- Bearing and brake in one, for a drone arm that folds downward: the arm must stay where it is left when unlocked.
- Datum: the hinge pin's axis and the end face of the knuckle.
- Knuckle: 30 mm long, bored 10 mm; one bush enters from each end.
- Pin: 7.96 mm, steel.
- Fork: aluminium cheeks 32.3 mm apart, 18 mm across round the pin. Springs press them together with about 3 kN.
- The arm's weight turns the hinge with 9.5 N m. It is moved by hand, a few times a day, through 109°.
- Dust and spray get in; nobody will grease it.
- 8,000 a year.

A slippery bearing would let the arm fall, so I want a material that rubs steadily and dry. Fabric-reinforced phenolic does, and it bears pressure well.

The flange is 1.15 mm thick, half of the 2.3 mm between knuckle and fork. With one at each end there is no end play, and the springs' force goes straight into the two flanges. At 16 mm across, a flange has about 150 mm² and a mean friction radius of 6.2 mm, so the pressure is 20 MPa. Two faces under 3 kN then hold 37 N m times the coefficient of friction. The arm needs 0.26; I expect about 0.3 and would test it wet.

The body is 10.06 mm for a press fit and 8.5 mm long, with a 0.4 mm chamfer to start it. The bore is 8.1 mm, which leaves room to close in when pressed. It is turned from rod and parted off, as no mould is needed for so simple a ring.

The model, in CadQuery:

```python
"""Friction bush. Its flange fills the fork's end play and rubs on the cheek."""

import cadquery as cq

PIN_D = 8
KNUCKLE_W = 30
FORK_GAP = 32.3
BUSH_D = 10
BUSH_L = 8.5
FRICTION_RIM = 16
FRICTION_SEAT = BUSH_D + 0.06
FRICTION_BORE = PIN_D + 0.1

r, bore, flange = FRICTION_SEAT / 2, FRICTION_BORE / 2, (FORK_GAP - KNUCKLE_W) / 2
bush = (
    cq.Workplane("XZ")
    .polyline([(bore, flange), (FRICTION_RIM / 2, flange), (FRICTION_RIM / 2, 0), (r, 0), (r, 0.4 - BUSH_L), (r - 0.4, -BUSH_L), (bore, -BUSH_L)])
    .close()
    .revolve(360, (0, 0, 0), (0, 1, 0))
)

result = bush
```
